Back wall of a clinic laser cart's cabinet; it carries the fans and most connections. Seen from behind, x runs right and z up from the middle of the lower edge. The cabinet is 440 wide, and the panel laps the rear edges of its sides; from deck to top is 539.

- Posts: M4 at x = ±202.5, z = 35, 260, 500; allow 0.5 mm of scatter.
- Two 120 mm fans at (±66, 257), M4 on 105 × 105; no finger may enter.
- Mains inlet (90, 425) and breaker (20, 425): bodies 29 × 46, M3 at ±21 in x.
- Key switch Ø22 at (−50, 490).
- M20 fittings at (−100, 155.5) and (10, 373).
- Grommets for 12 mm holes at (−180, 120), (−180, 200), (174, 22).
- Holster: M3 at (−162, 499) and (−78, 499).
- M4 earth screw at (128, 35).
- Outside access only for M3 screws. 120 yearly.

Everything here is a hole in a flat sheet, so the panel is laser-cut from 1.5 mm 5052 aluminium and powder-coated, with the coat masked where earth contact counts. It needs no bends: six screws hold it to stiff posts. Those holes are 5 mm, which gives an M4 screw the 0.5 mm of scatter each way.

The fan guards are cut into the sheet itself. Each has fifteen slots 4 mm wide at 7 mm pitch inside a Ø110 circle, too narrow for a finger, with about 53 cm² open. Separate wire guards add two parts, but the slots alone aren't enough: the bars between them are 3 mm wide and up to 110 mm long, and a finger that pushes on two of them with 50 N loads them to about 306 MPa. The sheet yields at 193 MPa, so without a guard they would bend into the fan. Each fan therefore gets a bought 120 mm steel wire guard, which lies over the slots from outside, under the fan's own four screws, and takes the push. Those are M4 × 35: through 2 mm of guard, the sheet, the 25 mm fan and a 3.2 mm nut they still stand out by 3 mm. The model has only the slots, so the two guards must be ordered separately and fitted before the cart is used.

Mains cut-outs are 31 × 48 mm, 1 mm clear of the bodies on each side. A 1.5 mm sheet is too thin for a useful M3 thread, and nobody can hold a nut behind, so six 4.2 mm holes take self-clinching nuts. The panel stops 0.5 mm short of the top.

The part in build123d (millimetres):

```python
"""Rear panel, drawn flat: x is the brief's x, y is the brief's z plus 365, and the outer face lies at z = 0."""

import math
from types import SimpleNamespace as Sizes
from build123d import *

SEAM_GAP = 0.5
SHEET = 1.5
HALF = 220
Z_DECK = 365
Z_TOP = 908
TOP = 4
ACRYLIC = 5
FRAME_TUBE = 20
INNER = 2.5
FRAME_X = HALF - ACRYLIC - INNER - FRAME_TUBE / 2
SHELF = 2.5
WET_LIP = 15
STANDOFF = Sizes(pillar=5, pillar_flats=8, long=70, pitch=(300, 270))  # pillars under the water tank's shelf
FAN_X = 66
FAN_Z = 622
FAN_HOLES = 105
PITCH = {2: 0.4, 2.5: 0.45, 3: 0.5, 4: 0.7, 5: 0.8, 6: 1, 8: 1.25, 10: 1.5, 12: 1.75}
CLEAR = {2: 2.4, 2.5: 2.9, 3: 3.4, 4: 4.5, 5: 5.5, 6: 6.6, 8: 9, 10: 11, 12: 13.5}
COARSE = {4: 5, 5: 6}  # clearance holes that meet the welded frame
CLINCH = {3: (4.2, 6.3, 1.5), 4: (5.4, 7.9, 2)}  # self-clinching nuts: hole, diameter and height
PORT_HOLE = 20.5  # for the M20 thread of a socket, port or gland
CUT = Mode.SUBTRACT


def tan(a):
    return math.tan(math.radians(a))


def corners(w, h):
    return [(a * w / 2, b * h / 2) for a in (-1, 1) for b in (-1, 1)]


def holes(places, d, depth, tap=False, sink=0, ream=False, blind=False, pitch=None):
    """Like holes that go into the faces at these places."""
    return Sizes(places=places, d=d, depth=depth, tap=tap, sink=sink, ream=ream, blind=blind, pitch=pitch or PITCH.get(d))


def drill(*sets):
    """Cuts the holes from the part that is being built; a blind thread has three pitches of core hole under it."""
    for h in sets:
        core = h.d - h.pitch if h.tap else h.d
        end = h.depth + (3 * h.pitch if h.tap and h.blind else 1 if h.ream and h.blind else 0)
        top = [(h.sink / 2, 0.3), (h.sink / 2, 0), (h.d / 2, (h.d - h.sink) / 2)] if h.sink else [(h.d / 2, 0.3)]
        foot = [(core / 2, -h.depth)] * h.tap + [(core / 2, -end), (0, -end - core / 2 / tan(59))] if h.blind else [(0, -h.depth)]
        wall = [] if h.blind and not h.tap else [(h.d / 2, -h.depth)]
        cutter = Solid.revolve(Face(Wire.make_polygon([(r, 0, z) for r, z in [(0, 0.3), *top, *wall, *foot]])), 360, Axis.Z)
        add([at * cutter for at in h.places], mode=CUT)


def outline(points, plane=Plane.XY):
    """A sketch through corners (u, v); a third number chamfers that corner, or rounds it if negative."""
    with BuildSketch(plane) as sketch:
        with BuildLine():
            Polyline(*[p[:2] for p in points], close=True)
        make_face()
        for u, v, size in (p for p in points if len(p) > 2):
            corner = sketch.vertices().sort_by_distance((u, v, 0))[0]
            chamfer(corner, size) if size > 0 else fillet(corner, -size)
    return sketch.sketch


Z = Vector(0, 0, 1)


def unit(size, at, screws=2, turn=0):
    """A bought case with an ear in front and behind."""
    w, deep, _ = size
    ears = corners(w - 20, deep + 14)
    return Sizes(size=size, at=Pos(at) * Rot(0, 0, turn), screws=[Pos(x, y, SHEET) for x, y in (ears if screws == 4 else ears[::3])])


Z_WET = Z_DECK + STANDOFF.long + SHELF - WET_LIP  # the height at which the water tank stands
TANK = unit((110, 180, 105), (86, -66, Z_WET))
REAR_EARTH_AT = (128, 400)


def pierce(*fields):
    """Cutters for a flat panel: each (shape, spots)."""
    punches = [(Solid.extrude(Pos(0, 0, -10) * shape.face(), (0, 0, 20)), spots) for shape, spots in fields]
    return [Pos(*spot) * punch for punch, spots in punches for spot in spots]


def panel_face(y0, y1, z0, z1):
    return outline([(y0, z0), (y1, z0), (y1, z1), (y0, z1)])


Z_LID = Z_TOP - TOP
Z_PANEL = Z_LID - SEAM_GAP
REAR_SCREW_ZS = (400, 625, 865)
REAR_SPOTS = [(s * FRAME_X, z) for s in (-1, 1) for z in REAR_SCREW_ZS]
FAN_SPOTS = [(s * FAN_X, FAN_Z) for s in (-1, 1)]
FAN_SCREW_SPOTS = [(x + u, z + v) for x, z in FAN_SPOTS for u, v in corners(FAN_HOLES, FAN_HOLES)]
KEY_AT, INLET_AT, BREAKER_AT, SWITCH_HOLE, MAINS_CUT, MAINS_PITCH = (-50, 855), (90, 790), (20, 790), 22.3, (31, 48), 42  # the mains enters above all water
MAINS_SCREW_SPOTS = [(x + s * MAINS_PITCH / 2, z) for x, z in (INLET_AT, BREAKER_AT) for s in (-1, 1)]
LOOP_SPOTS, GROMMET = [(-180, 485), (-180, 565)], 12  # where a lead loops out at the back
VENT_AT, CRYOGEN_WAY, HAND_SOCKET_AT = (-100, Z_WET + TANK.size[2] - 7), (174, 387), (10, 738)  # the first is the overflow, 7 mm under the tank's top
HOLSTER_AT = (-120, 832)
HOLSTER_SCREWS = [(-42, 32), (42, 32)]
REAR_NUT_SPOTS = MAINS_SCREW_SPOTS + [(HOLSTER_AT[0] + x, HOLSTER_AT[1] + z) for x, z in HOLSTER_SCREWS]
REAR_HOLES = [holes([Pos(*spot) for spot in REAR_NUT_SPOTS], CLINCH[3][0], SHEET + 0.5)]

# a bought wire guard lies over each fan's slots, under the fan's screws: the bars alone are too weak for a finger's push
slots = [(SlotOverall(2 * math.sqrt(55 ** 2 - v ** 2), 4), [(x, z + v) for x, z in FAN_SPOTS]) for v in range(-49, 50, 7)]
openings = pierce(*slots, (Circle(COARSE[4] / 2), REAR_SPOTS), (Circle(CLEAR[4] / 2), [*FAN_SCREW_SPOTS, REAR_EARTH_AT]), (Circle(GROMMET / 2), [*LOOP_SPOTS, CRYOGEN_WAY]),
               (Circle(SWITCH_HOLE / 2), [KEY_AT]), (Circle(PORT_HOLE / 2), [VENT_AT, HAND_SOCKET_AT]), (RectangleRounded(*MAINS_CUT, 2), [INLET_AT, BREAKER_AT]))
with BuildPart() as panel:
    extrude(panel_face(-HALF, HALF, Z_DECK, Z_PANEL), SHEET, dir=-Z)
    add(openings, mode=CUT)
    drill(*REAR_HOLES)

result = panel.part
```
